- Job: one of two upright plates, 326 apart, that carry a pipe gripper's head out to one side of the ram above.
- Datum: the ram's axis at its flange's underside; X toward the head, Z up.
- Top plate between the pair: 20 thick, under Z = 0, from X = -105 to 140. End plate: at X = -105, from Z = -20 to -175.
- Head: a flat back at X = 326, from Z = -70 to -490.
- An upright air cylinder, 110 square, stands between the pair at X = 255. Its hose ports face the ram at Z = -438 and +56 and must stay within reach.
- Hard lift stop: 9.2 kN down at X = 390.
- Hard sideways stop, along X: 1.8 kN at Z = -710 and 1.0 kN at about Z = -400.
- 80 a year.

The plate is a bracket loaded in its own plane, so depth does the work. It is laser-cut from 12 mm S235 and welded to top, end and head.

The arm is 175 deep, as deep as the end plate. At X = 140, where the top plate ends, the section modulus is 61 cm³. Taking both stops together, 9.2 kN × 250 mm and the sideways forces give 2.3 + 1.4 kN m on two cheeks. That makes 1850 / 61 = 30 MPa each. A 70 hole at X = 215 leaves 57 cm³, but the moment is smaller there. The most stressed section runs from the leg's inner corner to the top of the head's weld, at X = 326 and Z = -85. It is only 107 mm deep, which leaves 22.7 cm³. About its middle the two stops give 0.82 + 1.31 kN m on two cheeks, so 1065 / 22.7 = 47 MPa each, a fifth of the steel's yield strength of 235 MPa.

Toward the head the plate turns into a leg 35 wide that runs down to Z = -390. It gives 305 mm of weld along the head's back. A full plate down there would shut in the way to the cylinder's lower port; the leg leaves the side open. The inner corner has a 30 mm radius, because the load turns there. The top edge slopes from X = 250 down to the head.

CAD program (CadQuery, mm):

```python
"""Foot cheek, drawn flat: X and the origin are the brief's, Y is the brief's Z (up), and the thickness runs along Z."""

import cadquery as cq

FLANGE = (210, 350, 20)
JAW_X = 390
HEAD_GAP = 104
BACK_T = 12
BACK_X = JAW_X - HEAD_GAP / 2 - BACK_T
HEAD_TOP = -70
CHEEK_T = 12
FOOT_H = 175
FOOT_KNEE = 250
LEG_W = 35
LEG_BOTTOM = -390
CHEEK_HOLE = 70
CHEEK_HOLE_AT = (215, -85)

back = -FLANGE[0] / 2
cheek = (
    cq.Workplane("XY")
    .polyline([
        (back, 0),
        (back, -FOOT_H),
        (BACK_X - LEG_W, -FOOT_H),
        (BACK_X - LEG_W, LEG_BOTTOM),
        (BACK_X, LEG_BOTTOM),
        (BACK_X, HEAD_TOP - 15),
        (FOOT_KNEE, 0),
    ])
    .close()
    .moveTo(*CHEEK_HOLE_AT)
    .circle(CHEEK_HOLE / 2)
    .extrude(CHEEK_T)
    .edges(cq.selectors.NearestToPointSelector((BACK_X - LEG_W, -FOOT_H, CHEEK_T / 2)))
    .fillet(30)
)

result = cheek
```
